The outlet side of a server fan needs a rating label that also keeps dust out of its bearings. It goes into a round recess 0.5 mm deep, on a flat 30.1 mm across with a groove round it. On one side a notch for the leads cuts into the flat, as far in as radius 10.2. In the middle of that flat is the open end of the bearing tube, 8.4 mm across at its mouth. The shaft's tip turns 1.6 mm below the flat and can come 1 mm nearer.

The label must stay put in moving air at up to 60 °C and must not stand above the recess. No watertight seal is asked for. We use 500,000 a year.

A plain disc does both jobs. It is cut on a steel-rule die from self-adhesive polyester (PET), which is flat and easy to print.

At 29 mm across it leaves 0.55 mm all round inside the 30.1 mm flat, so it can be laid a little off centre without bridging the groove. Round the 8.4 mm mouth it still has about 10 mm of glued width, and 6 mm at the lead notch, which closes the tube against dust.

The film is 0.1 mm thick. It lies 0.4 mm below the recess's edge, where it is not easily scuffed or lifted. Over the tube's mouth it spans free, and the shaft's tip stays 0.6 mm away even after a full push.

CAD program (CadQuery, mm):

```python
"""Label."""

import cadquery as cq

LABEL_D, LABEL_T = 29, 0.1

result = cq.Workplane("XY").circle(LABEL_D / 2).extrude(LABEL_T)
```
